The palm of a toy robot's hand joins three fingers and a thumb to a turning wrist. Two are needed per toy, so 200,000 a year. The datum is the wrist's axis at the flat end of the cuff; heights go down.

- Cuff: flat face at 0, 36 mm across; a squeezed ring draws the palm up against it.
- Wrist bush: 10 across, ending at 3.2. In it is a socket 5.6 across with its roof at 1.2, crossed by a slot 1.4 wide that runs side to side. A 2.6 screw comes down through it to 7.6.
- Fingers: on the underside, in a fore-and-aft row at 6.8 pitch, pegs 3.2 across and 4 long, cemented in.
- Thumb: on the front, 6.5 down, peg 3.2 across and 5 long, cemented in.
- The palm must end within 20 of the cuff.
- Torque through the wrist 0.45 N m; pull 67 N.
- Children handle it, so no sharp edges.

I choose a round cup in ABS, open toward the cuff, because the open side lets one core form everything that the wrist needs. It is 31 mm across at the rim, 15.7 deep and 1.5 thick. The rim is the face that runs on the cuff.

A central boss, 5.4 across, stops at 1.2 and fills the bush's socket. Its pilot is 8 deep for 6.4 mm of screw. A rib 1.1 thick crosses it and enters the slot by 1.8 mm. At 0.45 N m each arm of the rib takes about 58 N, or 15 N/mm² of pressure. The rib's bending needs a test.

The three finger holes, 3.26 at their inner ends, open downward along the draw. The outer two have their own bosses, and the middle one runs up into the screw's boss, with 2 mm left between.

Only the thumb's hole lies across the draw. It takes a side slide, in a solid block 5 wide behind the front wall.

All four holes are slightly wider than their pegs, so only the cement holds fingers and thumb. A pull of 67 N on a finger shears it at 1.7 N/mm² round the peg, which needs a test too.

CAD program (build123d, mm):

```python
"""Palm. The origin is the brief's datum, but z points up, so depths below the cuff are negative; the front is toward -y."""

import math
from collections import namedtuple
from functools import cache
from build123d import *

DRAFT = 0.6  # on ribs, bosses and bores
Screw = namedtuple("Screw", "d head high pilot clear boss well floor")
BIG = Screw(2.6, 4.9, 2.16, 2.1, 2.8, 5.4, 5.4, 1.6)  # tapping screw 2.6 with its boss and well
ARM_WALL = 1.5
PALM = [(15.5, 0), (14.8, -8, 14), (11, -15.7, 4), (0, -15.7)]
FINGERS = [(-6.8, 25), (0, 0), (6.8, -12)]  # place across the palm, and spread in degrees
FINGER_PEG = 3.2
THUMB_Z = -6.5
THUMB_SOCKET = -9.7
CUT = Mode.SUBTRACT


def tan(degrees):
    return math.tan(math.radians(degrees))


def level(axis, at=0):
    """The plane across an axis; on it, (u, v) are the two other coordinates in the order x, y, z."""
    return {"x": Plane.YZ.offset(at), "y": Plane.XZ.offset(-at), "z": Plane.XY.offset(at)}[axis]


def rect(u0, u1, v0, v1, r=0):
    return [(u0, v0, r), (u1, v0, r), (u1, v1, r), (u0, v1, r)]


def oblong(wide, high, r=0, at=(0, 0)):
    return rect(at[0] - wide / 2, at[0] + wide / 2, at[1] - high / 2, at[1] + high / 2, r)


def outline(corners, grow=0):
    """A closed wire through the corners, rounded by their radii and moved out by grow."""
    points = [Vector(c[0], c[1]) for c in corners]
    turn = math.copysign(1, sum(a.cross(b).Z for a, b in zip(points, points[1:] + points[:1])))
    arcs = []
    for k, (point, corner) in enumerate(zip(points, corners)):
        a, b = (point - points[k - 1]).normalized(), (points[(k + 1) % len(points)] - point).normalized()
        bend = math.atan2(a.cross(b).Z, a.dot(b)) * turn
        out = Vector(a.Y + b.Y, -a.X - b.X).normalized() * turn
        point += out * (grow / math.cos(bend / 2))
        r = max(corner[2] + grow * math.copysign(1, bend), 0.25) if corner[2:] and corner[2] else 0
        run, sag = r * math.tan(abs(bend) / 2), math.copysign(r / math.cos(bend / 2) - r, bend)
        arcs.append((point - a * run, point - out * sag, point + b * run))
    edges = []
    for arc, after in zip(arcs, arcs[1:] + arcs[:1]):
        if (arc[0] - arc[2]).length > 1e-6:
            edges.append(Edge.make_three_point_arc(*arc))
        edges.append(Edge.make_line(arc[2], after[0]))
    return Wire(edges)


def prism(axis, corners, a, b, draft=0, grow=0):
    """An outline extruded along an axis from a to b; it widens on the way by the draft."""
    first, last = level(axis, a) * outline(corners, grow), level(axis, b) * outline(corners, grow + abs(b - a) * tan(draft))
    if draft:
        return Solid.make_loft([first, last], ruled=True)
    return Solid.extrude(Face(first), level(axis, b).origin - level(axis, a).origin)


def pin(axis, at, d, a, b, draft=0):
    """A round feature along an axis from a, where it is d across, to b."""
    start, end = (level(axis, w).from_local_coords(at) for w in (a, b))
    place = Plane(start, x_dir=level(axis).x_dir + level(axis).y_dir * 0.7, z_dir=end - start)
    if draft:
        return Solid.make_cone(d / 2, d / 2 + abs(b - a) * tan(draft), abs(b - a), place)
    return Solid.make_cylinder(d / 2, abs(b - a), place)


def spun(corners, start=0, arc=360, at=Plane.XY):
    """A profile (radius, height) revolved about the z of a plane."""
    return at * Solid.revolve(Face(Plane.XZ * outline(corners)), arc, Axis.Z).rotate(Axis.Z, start)


def inset(profile, wall):
    """An open profile (radius, height) that runs downward, moved in by a wall."""
    points, moved = [Vector(c[0], c[1]) for c in profile], []
    ways = [(b - a).normalized() for a, b in zip(points, points[1:])]
    for point, corner, a, b in zip(points, profile, ways[:1] + ways, ways + ways[-1:]):
        shift = Vector(a.Y + b.Y, -a.X - b.X) * (wall / (1 + a.dot(b)))
        radius = [max(corner[2] + wall * math.copysign(1, a.cross(b).Z), 0.3)] if corner[2:] else []
        moved.append((point.X + shift.X if corner[0] else 0, point.Y + shift.Y, *radius))
    return moved


def closed(profile):
    """An open profile, closed along the axis."""
    return [(0, profile[0][1])] * bool(profile[0][0]) + profile + [(0, profile[-1][1])] * bool(profile[-1][0])


def boss(axis, at, meet, end, screw):
    return pin(axis, at, screw.boss, meet, end, DRAFT)


def pilot(axis, at, meet, end, screw):
    return pin(axis, at, screw.pilot, meet, end, -DRAFT)


PALM_BOSS = -1.2


def palm_blank():
    floor = PALM[-1][1] + ARM_WALL
    inside = [boss("z", (0, 0), PALM_BOSS, floor - 1, BIG), prism("z", oblong(40, 1.1), PALM_BOSS - 0.2, floor - 1, DRAFT)]
    inside += [pin("z", (0, y), FINGER_PEG + 2.2, floor + 2.5, floor - 1) for y, _ in FINGERS if y]
    inside += [prism("z", rect(-2.5, 2.5, -20, THUMB_SOCKET + 0.8), THUMB_Z + 2.6, floor - 1, DRAFT)]
    room = inset(PALM, ARM_WALL)
    with BuildPart() as palm:
        add(spun(closed(PALM), 60))
        add(spun(closed([(room[0][0], 0.5)] + room[1:]), 60).cut(*inside), mode=CUT)
        add(pilot("z", (0, 0), PALM_BOSS, PALM_BOSS - 8, BIG), mode=CUT)
        add([pin("z", (0, y), FINGER_PEG + 0.06, floor + 3, floor - 3, DRAFT) for y, _ in FINGERS], mode=CUT)
    return palm.part


def thumb_hole():
    return pin("y", (0, THUMB_Z), FINGER_PEG + 0.1, THUMB_SOCKET, -40)


@cache
def make_palm():
    with BuildPart() as palm:
        add(palm_blank())
        add(thumb_hole(), mode=CUT)
    return palm.part


result = make_palm()
```
